Cap for the outside of a robot's 300 mm drive wheel. It keeps dirty water and fingers off the hub screws, and it is the part that people see.

- Datum: the wheel's axis and the flat ring on its outer face.
- Ring: radius 102 to 120 mm, with three M4 threads at radius 109 mm, 120° apart.
- Hub screws inside end just below the ring's plane.
- The nearest fixed part of the robot stands 14 mm outside the ring.
- Turns at up to 64 rpm; kicks, splashes and detergent.
- Coloured through, so that scratches do not show.
- No steel mould.
- 600 a year, two for each robot.

A shallow coloured shell at 600 a year, with no steel mould, suits vacuum forming. The colour is in the 2 mm ABS sheet, so a scratch hardly shows.

A flat disc of 230 mm would drum and dent, so the middle rises in a gentle dome. Its outer face stands about 12 mm above the ring at the centre, which stays inside the 14 mm allowed. The dome meets the flat rim in a 20 mm radius, which draws without thinning much and releases easily from the form.

The rim lies flat on the wheel's ring and is routed to a radius of 115 mm, just inside the ring's edge. The three holes are 5 mm for M4 screws, so small errors in forming and drilling do not matter.

The model, in build123d:

```python
"""Wheel cap."""

import math
from build123d import *

CAP_D = 230
CAP_RISE = 10
CAP_T = 2
CAP_SCREW_R = 109
CLEAR = {3: 3.4, 4: 4.5, 5: 5.5, 6: 6.6, 8: 9}


def polar(radius, angle, at=(0, 0)):
    return at[0] + radius * math.cos(math.radians(angle)), at[1] + radius * math.sin(math.radians(angle))


def outline(corners):
    """A face through corners (x, y) or (x, y, radius)."""
    turns = []
    for before, corner, after in zip([corners[-1], *corners], corners, [*corners[1:], corners[0]]):
        p, radius = Vector(*corner[:2]), corner[2] if len(corner) > 2 else 0
        a, b = (Vector(*before[:2]) - p).normalized(), (Vector(*after[:2]) - p).normalized()
        half = math.radians(a.get_angle(b)) / 2
        turns.append([p + a * (radius / math.tan(half)), p + (a + b).normalized() * (radius / math.sin(half) - radius), p + b * (radius / math.tan(half))] if radius else [p])
    edges = []
    for turn, following in zip(turns, [*turns[1:], turns[0]]):
        edges += [Edge.make_three_point_arc(*turn)] if len(turn) > 1 else []
        edges.append(Edge.make_line(turn[-1], following[0]))
    face = Face(Wire(edges))
    return face if face.normal_at().Z > 0 else -face


def folded(path, thickness, radius=0):
    """The section of a bent sheet along its middle line; a corner may give its own inside radius."""
    points = [Vector(*p[:2]) for p in path]
    ways = [(b - a).normalized() for a, b in zip(points, points[1:])]
    skins = {1: [], -1: []}
    for corner, p, a, b in zip(path, points, [ways[0], *ways], [*ways, ways[-1]]):
        mitre, turn = Vector(-a.Y - b.Y, a.X + b.X) * (thickness / 2 / (1 + a.dot(b))), a.cross(b).Z
        for side, skin in skins.items():
            q, inside = p + mitre * side, corner[2] if len(corner) > 2 else radius
            skin.append((q.X, q.Y, 0 if abs(turn) < 1e-9 else inside + thickness * (turn * side < 0)))
    return outline(skins[1] + skins[-1][::-1])


def holes(plane, points, d, reach=12):
    """Holes through what lies within reach of the plane."""
    with Locations(plane), Locations(*points):
        Cylinder(d / 2, 2 * reach, mode=Mode.SUBTRACT)


def cap_path(z):
    """A dome with a flat rim."""
    return [(-CAP_D / 2 - 30, z), (12 - CAP_D / 2, z, 20), (0, z + 1.85 * CAP_RISE, 520), (CAP_D / 2 - 12, z, 20), (CAP_D / 2 + 30, z)]


def cap_screws():
    return [polar(CAP_SCREW_R, a) for a in (30, 150, 270)]


with BuildPart() as cap:
    with BuildSketch(Plane.XZ):
        add(folded(cap_path(CAP_T / 2), CAP_T))
        Rectangle(CAP_D / 2, 4 * CAP_RISE, align=(Align.MIN, Align.CENTER), mode=Mode.INTERSECT)
    revolve(axis=Axis.Z)
    holes(Plane.XY, cap_screws(), CLEAR[4] + 0.5)

result = cap.part
```
